- Carries air from a robot vacuum's bin to its suction fan.
- Datum: robot's centre on the floor; x left, y rear, z up.
- Fan: 28 mm inlet at (19, -64), facing up at z = 53.5. A foam ring 36 / 28 mm, 5 thick, lies on it and wants 30 % squeeze.
- A plate 1.8 thick closes the air path from above, between z = 71.7 and the deck at 73.5. At the rear its tongue, x = 2.9 to 35.1 and y = 55.1 to 57.4, reaches down to z = 69 and backs the foam above the bin's window.
- Upright wall at y = 52.9 to 54.5, with a notch x = ±41 open at the top. At z = 47 it has a shoulder under 2 mm wide at each side; between them it goes on, x = ±39, down to z = 18, and a rubber bellows fills that part up to z = 44.4; its flanges, before and behind the wall, reach up to z = 46.6.
- The bin slides in from the rear. Its front stands at y = 59.1, with an air window x = 2.8 to 35.2, z = 59.5 to 69, sealed by 3 mm foam.
- Ahead of the wall, room from x = -7 to 42; in the last 3 mm before it, above z = 47, x = ±46.
- Suction 5.3 kPa; the bin pushes forward on the foam at every insertion.
- 200,000 a year.

The path is 120 mm long and must stay flat under the deck. A trough open at the top suits that: a plain core forms it, and the plate closes it afterwards. ABS moulds thin, welds well and stands the 20 N or so of suction.

The trough is 36 mm wide with 1.8 mm walls, and leaves a passage of about 32 x 13 mm. Its front end is round, about the fan's axis, with a 28 mm hole in the floor. The underside at z = 57 squeezes the foam ring from 5 to 3.5 mm, and the deck above holds it there.

At the rear a plate 90 mm wide covers the notch and gives the bin's foam a flat seat, 1.7 mm from the bin. Two tabs reach round the wall's front face, so the duct drops in from above and grips the wall without screws. Two ribs behind the wall take the bin's push; without them the plate would give way and the foam would lose squeeze.

The part in build123d (millimetres):

```python
"""Fan duct. Its plate and two tabs grip the bay's wall; the deck holds it down on the fan's seal."""

import math
from build123d import *

DRAFT = 0.6  # on every wall along a mould's pull
DECK = 73.5
RIB = 2.6  # root of the chassis's tall walls
THROAT = (-33, 33, 22, 40)
FAN_AT = (19, -64)
DUCT_R, DUCT_Z, DUCT_WALL = 18, 57, 1.8
BAY_Y = 55
BAY_NOTCH = 39


def outline(*corners):
    """A sketch through corners (u, v), or (u, v, radius) where they are rounded."""
    points, runs = [Vector(c[0], c[1]) for c in corners], []
    for k, p in enumerate(points):
        r = corners[k][2] if len(corners[k]) > 2 else 0
        a, b = (points[k - 1] - p).normalized(), (points[(k + 1) % len(points)] - p).normalized()
        half = math.acos(max(-1, min(1, a.dot(b)))) / 2
        runs.append([p + a * (r / math.tan(half)), p + (a + b).normalized() * (r / math.sin(half) - r), p + b * (r / math.tan(half))] if r else [p])
    edges = []
    for run, following in zip(runs, runs[1:] + runs[:1]):
        if len(run) > 1:
            edges.append(Edge.make_three_point_arc(*run))
        if (run[-1] - following[0]).length > 1e-6:
            edges.append(Edge.make_line(run[-1], following[0]))
    face = Face(Wire(edges))
    return face if face.normal_at().Z > 0 else -face


def rect(u0, u1, v0, v1, r=0, grow=0):
    (u0, u1), (v0, v1), r = sorted((u0, u1)), sorted((v0, v1)), max(r + grow, 0) if r else 0
    return outline((u0 - grow, v0 - grow, r), (u1 + grow, v0 - grow, r), (u1 + grow, v1 + grow, r), (u0 - grow, v1 + grow, r))


def prism(sketch, z0, z1, draft=DRAFT):
    """A sketch extruded from z0 to z1; it narrows by the draft on its way."""
    solid = Solid.extrude(Pos(0, 0, z0) * sketch.face(), (0, 0, z1 - z0))
    walls = [f for f in solid.faces() if abs(f.normal_at().Z) < 0.5]
    return solid.draft(walls, Plane((0, 0, z0), z_dir=(0, 0, z1 - z0)), draft) if draft else solid


def block(x0, x1, y0, y1, z0, z1, draft=0):
    return prism(rect(x0, x1, y0, y1), z0, z1, draft)


def rod(d, z0, z1, at=(0, 0)):
    return Solid.make_cylinder(d / 2, abs(z1 - z0), Plane((*at, min(z0, z1))))


def pair(*solids):
    """Features of the left side, and their mirror images on the right."""
    return [*solids, *(s.mirror(Plane.YZ) for s in solids)]


DUCT_TOP, DUCT_PLATE, DUCT_SEAT_Y = DECK - DUCT_WALL, (BAY_Y + 0.1, BAY_Y + 2.4), BAY_Y - 0.6
FAN_INLET_R = 14


def duct_outline(inset, end):
    x, y, r = *FAN_AT, DUCT_R - inset
    return outline((x - r, end), (x - r, y - r, r - 0.01), (x + r, y - r, r - 0.01), (x + r, end))


foot, notch = THROAT[3] + 7, BAY_NOTCH + 2
with BuildPart() as duct:
    add([prism(duct_outline(0, DUCT_PLATE[1] - 0.4), DUCT_TOP, DUCT_Z), block(-notch - 4, notch + 4, *DUCT_PLATE, DUCT_TOP, foot, DRAFT)])
    add(pair(block(notch - 2.2, notch, BAY_Y - 3, BAY_Y + 1, DUCT_TOP, foot, DRAFT), block(notch - 2.2, notch + 3, BAY_Y - RIB - 1.6, BAY_Y - RIB + 0.3, DUCT_TOP, foot + 10, DRAFT)))
    add(pair(block(notch + 1.4, notch + 3.2, DUCT_SEAT_Y, BAY_Y + 1, DUCT_TOP, foot, DRAFT)))  # ribs that bear on the bay's wall when the bin presses the gasket
    add([prism(duct_outline(DUCT_WALL, BAY_Y + 5), DUCT_TOP, DUCT_Z + DUCT_WALL), rod(2 * FAN_INLET_R, 0, DECK, FAN_AT)], mode=Mode.SUBTRACT)

result = duct.part
```
